The cap of an outrunner motor passes torque from a steel magnet ring to a drone's propeller, and lets cooling air through. On the motor's axis, with heights from its mounting face, the ring is 37.2 mm outside and 34.2 mm inside and ends at 25.5 mm. The magnets in it reach up to 22.5 mm. Inside them stands a fixed wound core, 31 mm across up to 22.5 mm, with coil ends up to 24.5 mm. The shaft is 5.03 mm across above a collar whose top lies at 25.3 mm. The propeller's plastic hub, 17 mm across, is clamped down at 30.5 mm and must not slip; outside it the blades dip to 29.7 mm. Peak torque is 0.62 N m at 13,200 rpm, outdoors in dust. We need 20,000 a year.

This part spins fast, so it should be light and run true. I turn it from 7075-T6, with spigot, recess and bore cut in one chucking so that they share an axis, then mill the windows and anodise it.

The spigot is 34.28 mm across and 3 mm deep, pressed into the 34.2 mm ring. Its 31.6 mm bore clears the core by 0.3 mm all round. The floor at 25.3 mm meets the shaft's collar and clears the coils by 0.8 mm.

Six windows pass air and leave spokes at least 3.3 mm wide. At 0.62 N m each takes 620/(7.8 x 6) = 13 N at its inner end, which is slight. The crown slopes from 29 mm at the hub down to the rim, away from the blades. The hub's seat is 14 mm across, with twelve radial grooves 0.4 mm deep that bite into the plastic, so grip does not rest on friction alone.

CAD program (build123d, mm):

```python
"""Bell. The spoked cap: its spigot is pressed into the flux ring, and the propeller sits on its hub."""

from build123d import *

STATOR_Z = 7.5
STATOR_H = 15
STATOR_TOP = STATOR_Z + STATOR_H
BELL_D = 37.2
RING_Z = 5.5
RING_H = 20
RING_TOP = RING_Z + RING_H
SPIGOT_D, BELL_BORE, BELL_FLOOR, BELL_RIM, BELL_CROWN, SEAT_D, SEAT_Z = 34.28, 31.6, 25.3, 26.3, 29, 14, 30.5
BELL_WINDOWS, BELL_WINDOW, BELL_WINDOW_R = 6, [(7.8, -2.6), (14.6, -5.8), (14.6, 5.8), (7.8, 2.6)], 1.5
SERRATIONS, SERRATION_DEPTH = 12, 0.4  # they bite into the propeller's hub
SHAFT_D = 5


def outline(points, radius=0):
    """A polygon with rounded corners."""
    anticlockwise = sum(a[0] * b[1] - b[0] * a[1] for a, b in zip(points, [*points[1:], points[0]])) > 0
    with BuildSketch() as shape:
        Polygon(*(points if anticlockwise else points[::-1]), align=None)
        if radius:
            fillet(shape.vertices(), radius)
    return shape.sketch


section = [(SHAFT_D / 2 + 0.3, BELL_FLOOR), (BELL_BORE / 2, BELL_FLOOR), (BELL_BORE / 2, STATOR_TOP), (SPIGOT_D / 2 - 0.3, STATOR_TOP),
           (SPIGOT_D / 2, STATOR_TOP + 0.3), (SPIGOT_D / 2, RING_TOP), (BELL_D / 2, RING_TOP), (BELL_D / 2, BELL_RIM), (BELL_D / 2 - 1, BELL_RIM + 1),
           (SEAT_D / 2, BELL_CROWN), (SEAT_D / 2, SEAT_Z), (SHAFT_D / 2, SEAT_Z), (SHAFT_D / 2, BELL_FLOOR + 0.3)]
with BuildPart() as bell:
    revolve(Plane.XZ * outline(section), Axis.Z)
    with BuildSketch(), PolarLocations(0, BELL_WINDOWS):
        add(outline(BELL_WINDOW, BELL_WINDOW_R))
    extrude(amount=SEAT_Z, mode=Mode.SUBTRACT)
    vee = Plane.YZ * outline([(-SERRATION_DEPTH, SEAT_Z), (0, SEAT_Z - SERRATION_DEPTH), (SERRATION_DEPTH, SEAT_Z)])
    groove = extrude(vee, SEAT_D, mode=Mode.PRIVATE)
    with PolarLocations(0, SERRATIONS):
        add(groove, mode=Mode.SUBTRACT)

result = bell.part
```
